- Carries 60 A from a fuse clip to a cable lug, on a moulded base.
- All positions run along one line from the fuse clip's M5 screw. A second M5 screw in the base is 38 mm above; the lug's M5 screw is 23.5 mm below, beyond the edge of the base.
- Ribs on the base leave a channel 20.4 mm wide.
- The lug is 14 mm square. Its underside has two blind holes, 3 mm across and 1.5 deep, 4.5 mm to each side of its screw and 4.5 mm towards the clip.
- Tightening the cable puts 5 N m on the lug, about its own screw's axis. Neither lug nor terminal may turn.
- The lug is tinned aluminium.
- Quantity: 6,000 a year.

At 6,000 a year a small press die pays, and it can form the anti-turn features in the same stroke. I use 2.5 mm ETP copper, tinned all over to suit the aluminium lug.

The strip is 20 mm wide in its 20.4 mm channel. Between clip and lug that gives 50 mm², or 1.2 A/mm². Above the clip screw it carries no current, only the second fixing, so it narrows to 12 mm at that end.

The cable screw turns about the same axis as the lug's fixing screw, so friction alone would have to hold the lug. Two half-sheared pips, 2.5 mm across and 0.9 high, stand in its blind holes and stop it. The terminal passes the 5 N m on to its two base screws. They are 38 mm apart, so each takes about 130 N sideways. All three holes are 5.5 mm.

The model, in FreeCAD:

```python
"""Terminal. The origin is midway between the two base screws, 19 mm above the fuse clip's; y points up.
The face on the base is z = 0, and the lug sits on the other. LOAD_Z and LUG_Z are the heights of the origin and of the lug's screw in the whole unit."""

import FreeCAD as App
import Part
from FreeCAD import Vector

LOAD_Z = 136.5
LOAD_ROW = 19
BAR_T = 2.5
BAR_W = 20
LUG_W = 14
LUG_Z = 94
LUG_PIP, LUG_PIP_D = 4.5, 2.5  # two pips keep each load lug from turning
PIP = 0.9


def both_sides(half):
    """The points of a right half, followed by their mirror images."""
    return [*half, *[(-x, y) for x, y in reversed(half)]]


low, high = LUG_Z - LOAD_Z - LUG_W / 2, LOAD_ROW + 6.5
points = [Vector(x, y, 0) for x, y in both_sides([(BAR_W / 2, low), (BAR_W / 2, 4), (6, 10), (6, high)])]

# A polygon with rounded corners.
terminal = Part.Face(Part.makePolygon(points + points[:1])).extrude(Vector(0, 0, BAR_T))
corners = [e for e in terminal.Edges if e.BoundBox.ZLength > BAR_T / 2]
terminal = terminal.makeFillet(3, corners)

for y in (LOAD_ROW, -LOAD_ROW, LUG_Z - LOAD_Z):
    terminal = terminal.cut(Part.makeCylinder(5.5 / 2, BAR_T + 2, Vector(0, y, -1)))

for x in (-LUG_PIP, LUG_PIP):
    y = LUG_Z - LOAD_Z + LUG_PIP
    terminal = terminal.fuse(Part.makeCylinder(LUG_PIP_D / 2, PIP, Vector(x, y, BAR_T)))
    terminal = terminal.cut(Part.makeCylinder(LUG_PIP_D / 2, PIP, Vector(x, y, 0)))

result = terminal.removeSplitter()
Part.show(result)
```
